- Holds the screw that limits a pneumatic carriage's outward stroke, adjustable from 5 to 30 mm.
- Datum: top of the steel bed plate; distances along the stroke count from the carriage's front face when it is home.
- The bed plate has two M5 threads at ±22 mm across, and a hole and a slot for 5 mm dowels at ±11 mm, all 42 mm ahead of the datum face.
- The stop screw is M6 x 40 with a urethane buffer, 10 mm across and 6 mm long, and a 3 mm lock nut.
- The carriage's lower edge is 4 mm above the plate.
- A bracket that moves with the carriage starts 50 mm ahead of the datum face and 16 mm above the plate.
- Push: 295 N at 6 bar.
- One per unit, 150 units a year.

The stop screw's height decides this small block. At 9 mm above the plate the whole 10 mm buffer meets the carriage, whose edge is at 4 mm. The lock nut's corners reach 14.8 mm and pass under the bracket at 16 mm.

The block is 12 mm thick. With the buffer against its face the stroke is 30 mm. Turned in by 25 mm, the screw still fills the block and the 3 mm nut, so the M6 x 40 covers the whole range.

Two dowels pressed into the underside take the push: 295 N over two 5 mm pins is under 8 MPa in shear. The M5 screws at ±22 mm only hold the block down. It measures 60 x 12 x 20 mm and is milled from 6061 and painted.

The part in build123d (millimetres):

```python
"""Stop block. z = 0 is the top of the bed plate; y = 0 is the middle of the block's thickness,
42 mm ahead of the carriage's front face at home, and +y points along the outward stroke."""

from math import radians, tan
from build123d import *

UP = (0, 0, 1)
DOWN = (0, 0, -1)
REAR = (1, 0, 0)
FAR = (0, 1, 0)


def pair(a, *others):
    return [(side * a, b) for b in others for side in (-1, 1)]


M3 = (3, 0.5)
M4 = (4, 0.7)
M5 = (5, 0.8)
M6 = (6, 1)
M8 = (8, 1.25)
CLEARANCE = {M3: 3.4, M4: 4.5, M5: 5.5, M6: 6.6, M8: 9}
DOWEL_D = 5
DOWEL_DEEP = 7
TIGHT = 0.02  # a pin's press hole is reamed so much under size
DOWEL_SEAT = DOWEL_D - TIGHT
STOP_W = 60
STOP_T = 12
STOP_H = 20
STOP_SCREW_Z = 9
STOP_PITCH = 22
STOP_DOWEL_X = 11


def facing(point, out, along=None):
    """A place whose z points along out."""
    return Location(Plane(point, along or (REAR if out[0] == 0 else FAR), out))


def on(out, level, pairs):
    """Places on the face that looks along out; each pair gives the other two coordinates."""
    axis = [abs(v) for v in out].index(1)
    return [facing((*p[:axis], level, *p[axis:]), out) for p in pairs]


def block(x0, x1, y0, y1, z0, z1, mode=Mode.ADD):
    with Locations((x0, y0, z0)):
        Box(x1 - x0, y1 - y0, z1 - z0, align=Align.MIN, mode=mode)


def disc(d, z0, z1, place=Location(), mode=Mode.ADD):
    with Locations(place * Pos(0, 0, (z0 + z1) / 2)):
        Cylinder(d / 2, z1 - z0, mode=mode)


def taper(d0, d1, z0, z1, place=Location(), mode=Mode.ADD):
    with Locations(place * Pos(0, 0, z0)):
        Cone(d0 / 2, d1 / 2, z1 - z0, align=(Align.CENTER, Align.CENTER, Align.MIN), mode=mode)


def holes(places, d, depth):
    for place in places:
        disc(d, -depth, 0, place, Mode.SUBTRACT)


def drilled(places, d, depth):
    """Blind holes that end in the drill's point."""
    holes(places, d, depth)
    for place in places:
        taper(0, d, -depth - d / 2 / tan(radians(70)), -depth, place, Mode.SUBTRACT)


def doweled(places, d=DOWEL_D):
    holes(places, d, DOWEL_DEEP)
    drilled(places, DOWEL_D - 0.2, DOWEL_DEEP + 1)


with BuildPart() as stop:
    block(-STOP_W / 2, STOP_W / 2, -STOP_T / 2, STOP_T / 2, 0, STOP_H)
    holes(on(UP, STOP_H, pair(STOP_PITCH, 0)), CLEARANCE[M5], STOP_H)
    holes(on(FAR, STOP_T / 2, [(0, STOP_SCREW_Z)]), M6[0], STOP_T)
    doweled(on(DOWN, 0, pair(STOP_DOWEL_X, 0)), DOWEL_SEAT)

result = stop.part
```
